Wafer tape is stretched by drawing its frame down around a fixed ring. Design the ring. Heights are from the table's top.

- Frame: 250 mm bore. Drawn down, its underside is 5.8 mm up; the tape must then be at least 5 mm lower there than over the ring.
- Raised, the frame slides in with its underside 17.2 mm up. Leave 5 mm for sag.
- The table has a recess 244 mm across and 2 mm deep round a 228 mm opening, with countersunk M3 holes from below on radius 118.5, every 60°.
- An ejector head reaches 112.5 mm from the centre inside.
- Tape load: up to 600 N in all. The tape must not be cut, and the ring must be earthed through the table.
- 20 a year, clean room air.

The lip may stand between 10.8 and 12.2 mm above the table. I take 11 mm: the tape is drawn 5.2 mm, and an arriving frame clears the lip by 6.2 mm. With 2 mm in the recess the ring is 13 mm high.

It is turned from 6061-T6, with lip, outside and bore in one chucking so that they run true. The outside is 243.9 mm, 0.1 mm less than the recess, and stands 3 mm inside the frame's bore. The 228 mm bore clears the ejector by 1.5 mm.

The tape bends over the outer top edge, so that has a 2 mm radius. The inner edge gets a 1 mm chamfer.

Six blind M3 threads, 7 mm deep, take screws from below and leave the lip unbroken. The wall is 8 mm, and 600 N spread round it is a light load. The ring is anodised, with its seat left bare for the earth path.

CAD program (build123d, mm):

```python
"""Expander ring. The tape is drawn over its rounded lip. z is from the ring's seat, 2 mm below the table's top."""

import math
from typing import NamedTuple
from build123d import *

lead_in = 0.4
slot_slack = 2
corner_r = 7
ring_d = 244
ring_bore = 228
ring_h = 13
ring_lip_r = 2
PITCH = {3: 0.5, 4: 0.7, 5: 0.8, 6: 1, 8: 1.25}
CLEAR = {3: 3.4, 4: 4.5, 5: 5.5, 8: 9}
COUNTERBORE = {3: 6, 4: 7.5, 8: 18}
SUNK_HEAD = {3: 6.72, 4: 8.96, 5: 11.2}
DOWN = (0, 0, -1)
RIGHT = (1, 0, 0)
UNDER = (Align.CENTER, Align.CENTER, Align.MAX)


class Holes(NamedTuple):
    """Like holes that open toward `out`: plain, tapped, reamed, slotted, counterbored or countersunk."""
    kind: str
    d: float
    at: list
    out: tuple
    depth: float
    blind: bool = False
    sink: float = 0

    def seats(self, lift=0):
        """Where the screws bear, or the pins start."""
        return [Plane(p, z_dir=self.out).offset(lift - self.sink).location for p in self.at]


def polar(r, angle, z, about=(0, 0)):
    return about[0] + r * math.cos(math.radians(angle)), about[1] + r * math.sin(math.radians(angle)), z


def drill(*groups):
    """Cuts the holes into the part that is being built."""
    for h in groups:
        if h.kind == "slotted":
            with BuildSketch(*[Plane(p, RIGHT, h.out) for p in h.at]) as slots:
                SlotCenterToCenter(slot_slack, h.d)
            extrude(slots.sketch, -h.depth, mode=Mode.SUBTRACT)
            with BuildSketch(*[Plane(p, RIGHT, h.out) for p in h.at]) as mouths:
                SlotCenterToCenter(slot_slack, h.d + 2 * lead_in)
            extrude(mouths.sketch, -lead_in, taper=45, mode=Mode.SUBTRACT)
            continue
        with Locations(*[Plane(p, z_dir=h.out).location for p in h.at]):
            if h.kind == "counterbored":
                Cylinder(CLEAR[h.d] / 2, h.depth, align=UNDER, mode=Mode.SUBTRACT)
                Cylinder(COUNTERBORE[h.d] / 2, h.sink, align=UNDER, mode=Mode.SUBTRACT)
            elif h.kind == "countersunk":
                Cylinder(CLEAR[h.d] / 2, h.depth, align=UNDER, mode=Mode.SUBTRACT)
                Cone(1, SUNK_HEAD[h.d] / 2, SUNK_HEAD[h.d] / 2 - 1, align=UNDER, mode=Mode.SUBTRACT)
            else:
                Cylinder(h.d / 2, h.depth, align=UNDER, mode=Mode.SUBTRACT)
            if h.kind == "reamed":
                Cone(h.d / 2 - lead_in, h.d / 2 + lead_in, 2 * lead_in, align=UNDER, mode=Mode.SUBTRACT)
            if h.kind == "reamed" and h.blind:
                Cylinder(round(h.d) / 2 - 0.1, h.depth + 0.6, align=UNDER, mode=Mode.SUBTRACT)
            if h.kind == "tapped" and h.blind:
                Cylinder((h.d - PITCH[h.d]) / 2, h.depth + 2 * PITCH[h.d], align=UNDER, mode=Mode.SUBTRACT)


def outline(points, rounded=(), r=corner_r, plane=Plane.XY):
    """A polygon, with the corners of the given numbers rounded."""
    with BuildSketch(plane) as sketch:
        with BuildLine():
            Polyline(*points, close=True)
        make_face()
        if rounded:
            fillet([sketch.vertices().sort_by_distance((*points[k], 0))[0] for k in rounded], r)
    return sketch.sketch


ring_screw_at = [polar(ring_d / 2 - 3.5, 60 * k, 0) for k in range(6)]
ring_holes = [Holes("tapped", 3, ring_screw_at, DOWN, 7, True)]
ring_play = 0.1

inner, outer = ring_bore / 2, (ring_d - ring_play) / 2
section = [(inner, 0), (outer - lead_in, 0), (outer, lead_in), (outer, ring_h), (inner + 1, ring_h), (inner, ring_h - 1)]
with BuildPart() as ring:
    revolve(outline(section, (3,), ring_lip_r, Plane.XZ), Axis.Z)
    drill(*ring_holes)

result = ring.part
```
